A 6 kg battery in a sheet aluminium case slides sideways into a robot's steel body, and this piece supports, guides and latches one end of it. Take the body's floor, its centre line and the battery's end face as datums.

The case is guided over 70 mm each side of the centre line. Its underside runs 12 mm above the floor, over a door sill 10 mm high; the body is 204 mm wide inside. Two 5.5 mm holes in its 3 mm floor, 35 mm beyond the end face and 91.5 mm each side of the centre line, take M5 screws from below. On the door side, an M5 x 12 thumb screw comes through a 2 mm ear 12 mm beyond the end face and 25 mm up, whose back lies 70 mm from the centre line.

Two motor ends, 54 mm round, start 4 mm beyond the battery, 34 mm each side of centre and 47 mm up; they become 60 mm square after another 22 mm. Two 5 mm cables cross the floor 58 and 64 mm toward the door. Grit gets in. Yearly need: 200.

Aluminium must slide here among grit, without grease, so I mill the guide from acetal bar. At 200 a year a mould isn't needed.

A 12 mm high foot carries the battery on a 14 mm ledge. Its ends ramp up from 9 mm at 30 degrees, starting 1 mm below the sill, so the case can't catch on them. A wall rises 20 mm above the ledge, 0.5 mm from the battery. At both ends it opens by 5 mm over 10 mm, to lead the case in.

The motors would hit that wall. Between 58 mm each side of centre it is cut down to 18 mm above the floor, 2 mm under the round motor ends. The two blocks left at full height are 12 mm long, and the door-side one is tapped for the thumb screw.

A groove 14 mm wide and 5.5 high passes both cables and holds them down. The foot runs on behind the wall, where two M5 threads take screws from under the floor.

The part in CadQuery (millimetres):

```python
"""Latch guide, drawn where it stands in the robot: the floor's top is z = 156, the centre line y = 0 and the battery's end face x = 62; the door is toward -y."""

import math
import cadquery as cq

BODY_Z = (153, 314)
BODY_T = 3
FLOOR_Z = BODY_Z[0] + BODY_T
CHASE_Y = -61
CHASE_W = 14
CHASE_H = 5.5
BATTERY_X = (-132, 62)
BATTERY_Y = (-70, 80)
BATTERY_Z = (168, 250)
GUIDE_X, GUIDE_Y, GUIDE_FOOT_Y, GUIDE_SCREW_Y, GUIDE_TOP, GUIDE_W = (-140, 97), -BATTERY_Y[0], 97.5, 91.5, 188, 18
GUIDE_MOUTH, GUIDE_RAMP = (5, 10), 3  # lead-ins: the walls' ends widen by 5, and the feet ramp up at 30 degrees from 1 below the sill
LATCH_AT, LATCH_FOOT_X, GUIDE_NOTCH = (BATTERY_X[1] + 12, 181), GUIDE_X[1] + 10.5, (58, 174)  # this guide is notched for the motors' ends: half the notch's width, and the height of its floor
GUIDE_FACE, GUIDE_LEDGE = BATTERY_X[1] + 0.5, 14

top, run, front = BATTERY_Z[0], GUIDE_RAMP * math.tan(math.radians(60)), GUIDE_FACE - GUIDE_LEDGE
length = LATCH_FOOT_X - front

# The foot, drawn as (y, z)
foot = (
    cq.Workplane("YZ", origin=(front, 0, 0))
    .polyline([
        (GUIDE_FOOT_Y, FLOOR_Z),
        (GUIDE_FOOT_Y, top - GUIDE_RAMP),
        (GUIDE_FOOT_Y - run, top),
        (-GUIDE_FOOT_Y + run, top),
        (-GUIDE_FOOT_Y, top - GUIDE_RAMP),
        (-GUIDE_FOOT_Y, FLOOR_Z),
    ])
    .close()
    .extrude(length)
)

# The wall that guides the battery, from above
wide, long = GUIDE_MOUTH
wall = (
    cq.Workplane("XY", origin=(0, 0, top))
    .polyline([
        (GUIDE_FACE, GUIDE_Y - long),
        (GUIDE_FACE + wide, GUIDE_Y),
        (GUIDE_FACE + GUIDE_W, GUIDE_Y),
        (GUIDE_FACE + GUIDE_W, -GUIDE_Y),
        (GUIDE_FACE + wide, -GUIDE_Y),
        (GUIDE_FACE, -GUIDE_Y + long),
    ])
    .close()
    .extrude(GUIDE_TOP - top)
)

# The cable chase under the foot and the notch in the wall
chase = (
    cq.Workplane("YZ", origin=(front, 0, 0))
    .center(CHASE_Y, FLOOR_Z)
    .rect(CHASE_W, 2 * CHASE_H)
    .extrude(length)
)
notch = (
    cq.Workplane("YZ", origin=(front, 0, 0))
    .center(0, GUIDE_TOP)
    .rect(2 * GUIDE_NOTCH[0], 2 * (GUIDE_TOP - GUIDE_NOTCH[1]))
    .extrude(length)
)

# Holes for the foot's screws and for the latch
screws = (
    cq.Workplane("XY", origin=(0, 0, FLOOR_Z))
    .pushPoints([(GUIDE_X[1], y) for y in (-GUIDE_SCREW_Y, GUIDE_SCREW_Y)])
    .circle(5 / 2)
    .extrude(top - FLOOR_Z)
)
latch = (
    cq.Workplane("XZ", origin=(0, -GUIDE_Y, 0))
    .center(*LATCH_AT)
    .circle(5 / 2)
    .extrude(-(GUIDE_Y - GUIDE_NOTCH[0]))
)

result = foot.union(wall).cut(chase).cut(notch).cut(screws).cut(latch)
```
